The home switch of a robot's shoulder sits on a small sheet plate at the open front of a welded steel pedestal. The pedestal's shell is only 8 mm thick and stands edge-on to that plate, so something must give the plate's screws a hold.

- Datum: the shell's front edge, at its inner face.
- The switch plate is 4 mm thick and lies flat against the plane of that edge. Two M6 × 12 screws hold it, 50 mm apart on a line parallel to the shell and 15 mm in from its inner face.
- Plate and switch weigh about 0.5 kg. An emergency stop shakes them with 37 m/s², about 19 N.
- The switch must keep its place for years in a dusty hall.
- One per robot, 20 robots a year.

With 19 N to carry, the thread decides the size. A length of 30 × 10 mm flat bar in S235, sawn to 80 mm, is welded to the shell's inner face with its front flush with the shell's edge.

The screws pass 4 mm of plate and enter 8 mm, so 10 mm of thickness gives them thread for their whole length. The threads run right through, which lets chips and paint out. The 30 mm width puts the screw line in the middle of the bar, 15 mm from the shell. The 80 mm length leaves 15 mm beyond each hole and gives a long weld. This runs along the bar's back and both ends, since a bead on the front would hold the switch plate off.

The two holes are tapped after welding, so that heat doesn't shift them.

The part in CadQuery (millimetres):

```python
"""Switch pad.

The origin is the middle of its front face, which is flush with the shell's edge; Z runs back into the pedestal, and X up along the shell.
The shell's inner face lies at Y = -15. SWITCH_AT and SWITCH_SCREWS are measured from the shoulder's axis.
"""

import cadquery as cq

ARCH_R = 185
SHELL_T = 8
SWITCH_PAD = (80, 30, 10)
SWITCH_AT = (-219, -107)
SWITCH_SCREWS = ((-244, -162), (-194, -162))

INNER_R = ARCH_R - SHELL_T
SWITCH_PAD_AT = (SWITCH_AT[0], SWITCH_PAD[1] / 2 - INNER_R)
SWITCH_PAD_HOLES = [(x - SWITCH_PAD_AT[0], y - SWITCH_PAD_AT[1]) for x, y in SWITCH_SCREWS]

result = (
    cq.Workplane("XY")
    .box(*SWITCH_PAD, centered=(True, True, False))
    .faces(">Z")
    .workplane(origin=(0, 0, 0))
    .pushPoints(SWITCH_PAD_HOLES)
    .hole(6)  # M6, tapped through
)
```
